- Right front wall of a robot's removable body.
- Datum: lower rear corner, outside view; x forward, z up, mm.
- Stands on the hull's lid, x = 0 to 338. The deck above rises from z = 229 to 279; M3 screws, square to it, at x = 16, 88, 162, 232, 256, 330.
- Inside: ends of 20 x 8 bars, reaching 1 mm into the wall, at (0, 103), (0, 218), (117, 103), (117, 234); M4 screws 5.5 either side. Bars at x = 0 are shared with the next wall.
- Front bulkhead: M3 countersunk screws at x = 334, z = 34, 154, 254.
- Outside: latch rail, M4 screws at z = 7, x = 69, 180, 297, pulled forward by 750 N at z = -41; hollow sensor post, M4 screws from inside at x = 260, 318, z = 94, 254, with a cable coming through.
- Load from above: 150 N. Splashes.
- 10 a year.

Most of this wall only closes a box, while its edges and screw points carry load. So it is milled from 6 mm 6061 plate and pocketed from outside to a 2 mm skin, with 4 mm ribs, level and slanted, between the pockets.

The 6 mm comes from the edges: the deck's M3 threads run down into the top edge and keep 1.5 mm of metal on each side. The latch rail's three M4 threads also have the full plate, at up to 300 N of shear each: 250 N forward and, as the pull runs 48 mm below them, up to 160 N upright; between them the foot is thinned from inside.

Seats 1 mm deep take the bars' ends, so the bars rest on metal and not on their screws alone. Those at the rear edge are half seats, shared with the next wall. Behind the sensor post two windows go right through: they let the cable in and save weight where the post covers them.

The part in FreeCAD (millimetres):

```python
"""Front side right.

Drawn in the robot's own side view, with the outer face up, at z = 6: the brief's datum lies at x = 46, y = 386, and the brief's z is y here.
"""

import math
import FreeCAD as App
import Part
from FreeCAD import Vector

WALL = 8
SKIN = 2
STEP_X = 46
LID_Z = 305
BAY_Z = 386
PANEL, DECK_T, DECK_SLOPE, DECK_Z = 6, 4, 8.5, 612  # the deck's top stands at DECK_Z over x = 0
SEAM_X = -228
BODY_X = 384
BARS = {"foot": (SEAM_X, LID_Z + 4), "Radiation detector": (SEAM_X, 531), "Gas detector": (-110, 485.5), "Power module": (STEP_X, 604), "Dock plug": (30, 330),
        "rear shelf": (STEP_X, 489), "front shelf": (163, 489), "Network switch": (163, 620)}  # cross bars between the side panels, by what they carry
BAR_W = 20
BAR_H = 8
BAR_PITCH = 11
BAR_SEAT = 1
FRONT_DECK_X = (62, 135, 210, 280)
BRIDGE_X = (305, 380)
BODY_RAIL_X = (115, 226, 343)
BODY_RAIL_Z = 393
FRONT_WALL_Z = (420, 540, 640)
POST = (300, 386)
POST_SCREWS = [(x, z) for x in (306, 364) for z in (480, 640)]
PITCH = {3: 0.5, 4: 0.7, 5: 0.8, 6: 1, 8: 1.25}
CLEAR = {3: 3.4, 4: 4.5, 5: 5.5, 6: 6.6, 8: 9}
Z = Vector(0, 0, 1)


def cosd(a):
    return math.cos(math.radians(a))


def sind(a):
    return math.sin(math.radians(a))


def on_face(points, z):
    """Places on the level z that look up, each a point and its outward direction."""
    return [(Vector(x, y, z), Z) for x, y in points]


def drill(shape, places, d, depth):
    return shape.cut([Part.makeCylinder(d / 2, depth, point, way * -1) for point, way in places])


def tap(shape, places, m, depth):
    """Blind threads; the core hole goes three pitches deeper."""
    shape = drill(shape, places, m, depth)
    return drill(shape, places, m - PITCH[m], depth + 3 * PITCH[m])


def countersink(shape, places, m, depth):
    """Clearance holes for ISO 10642 heads."""
    shape = drill(shape, places, CLEAR[m], depth)
    return shape.cut([Part.makeCone(1.12 * m, 0.5 * m, 0.62 * m, point, way * -1) for point, way in places])


def clip(points, a, b, gap):
    """What is left of a convex outline more than gap to the left of the line from a to b."""
    length = math.dist(a, b)
    left = [((b[0] - a[0]) * (y - a[1]) - (b[1] - a[1]) * (x - a[0])) / length - gap for x, y in points]
    out = []
    for p, q, u, v in zip(points, points[1:] + points[:1], left, left[1:] + left[:1]):
        if u >= 0:
            out.append(p)
        if u * v < 0:
            out.append((p[0] + (q[0] - p[0]) * u / (u - v), p[1] + (q[1] - p[1]) * u / (u - v)))
    return out


def inset(points, gap):
    """A convex, anticlockwise outline, made smaller all round."""
    out = list(points)
    for a, b in zip(points, [*points[1:], points[0]]):
        out = clip(out, a, b, gap) if math.dist(a, b) > 0.01 else out
    return out


def box(x0, x1, y0, y1):
    return [(x0, y0), (x1, y0), (x1, y1), (x0, y1)]


def polygon_face(points):
    """A flat face at z = 0 inside an outline."""
    corners = [Vector(x, y, 0) for x, y in points]
    return Part.Face(Part.Wire([Part.LineSegment(p, q).toShape() for p, q in zip(corners, corners[1:] + corners[:1])]))


def cells(outline, ribs=(), rib=4, r=4.5):
    """The pockets, with round corners, that ribs (point, angle) leave of a convex outline."""
    fields = [list(outline)]
    for (x, y), angle in ribs:
        a, b = (x, y), (x + cosd(angle), y + sind(angle))
        fields = [part for field in fields for part in (clip(field, a, b, rib / 2), clip(field, b, a, rib / 2)) if len(part) > 2]
    cores = [core for field in fields if len(core := inset(field, r)) > 2 and max(math.dist(core[0], p) for p in core) > 4]
    return [polygon_face(core).makeOffset2D(r) for core in cores]


def pocket(shape, faces, z, depth):
    """Sinks flat outlines from the level z: down if depth is positive, else up."""
    return shape.cut([face.translated(Vector(0, 0, z)).extrude(Vector(0, 0, -depth)) for face in faces])


def under_deck(x):
    return DECK_Z - DECK_T / cosd(DECK_SLOPE) + x * math.tan(math.radians(DECK_SLOPE))


DECK = App.Placement(Vector(0, 0, DECK_Z), App.Rotation(Vector(0, 1, 0), -DECK_SLOPE)) * App.Placement(Vector(0, 0, -DECK_T), App.Rotation())  # on the decks' underside
BAR_SCREWS = [(x + k * BAR_PITCH / 2, z) for x, z in BARS.values() for k in (-1, 1)]


def deck_taps(shape, spots):
    """Threads in a side panel's top edge, square to the deck."""
    points = [DECK.multVec(Vector(x, 0, 0)) for x in spots]
    way = Vector(-sind(DECK_SLOPE), cosd(DECK_SLOPE), 0)
    return tap(shape, [(Vector(p.x, p.z, PANEL / 2), way) for p in points], 3, 7.5)


def bar_holes(shape, x0, x1):
    """Each cross bar's end lies in a seat on the panel's inner face"""
    shape = drill(shape, on_face([(x, z) for x, z in BAR_SCREWS if x0 < x < x1], PANEL), CLEAR[4], PANEL)
    seats = [face for x, z in BARS.values() if x0 - 2 < x < x1 + 2
             for face in cells(box(x - BAR_W / 2 - 2.5, x + BAR_W / 2 + 2.5, z - BAR_H / 2 - 0.05, z + BAR_H / 2 + 0.05), r=2.2)]
    return pocket(shape, seats, 0, -BAR_SEAT)


x0, x1 = STEP_X, POST[0] - 4
side = polygon_face([(x0, BAY_Z), (BODY_X, BAY_Z), (BODY_X, under_deck(BODY_X)), (x0, under_deck(x0))]).extrude(Vector(0, 0, PANEL))
field = [(x0 + 12, 496), (x1, 496), (x1, under_deck(x1) - 18), (x0 + 12, under_deck(x0 + 12) - 18)]
side = pocket(side, cells(field, [((0, 543), 0), ((0, 594), 0), ((75, 490), 60), ((170, 490), 60), ((265, 490), 60)]), PANEL, PANEL - SKIN)
side = pocket(side, cells(box(x0 + 12, x1, 408, 482), [((62, 410), 38), ((195, 410), 38)]), PANEL, PANEL - SKIN)
windows = (box(POST[0] + 4, POST[1] - 16, 490, 630), box(POST[0] + 4, POST[1] - 16, 422, 470))
side = pocket(side, [face for window in windows for face in cells(window, r=8)], PANEL, PANEL)  # behind the post, from which the lidar's cable comes in
side = pocket(side, [face for a, b in zip((x0, *BODY_RAIL_X), BODY_RAIL_X) for face in cells(box(a + 10, b - 10, BAY_Z + 4, 404))], 0, SKIN - PANEL)
side = drill(side, on_face(POST_SCREWS, PANEL), CLEAR[4], PANEL)
side = countersink(side, on_face([(BODY_X - WALL / 2, z) for z in FRONT_WALL_Z], PANEL), 3, PANEL)
side = drill(side, on_face([(x, BODY_RAIL_Z) for x in BODY_RAIL_X], PANEL), 4, PANEL)
side = bar_holes(side, x0, BODY_X)
side = deck_taps(side, FRONT_DECK_X + BRIDGE_X)

result = side.removeSplitter()
Part.show(result)
```
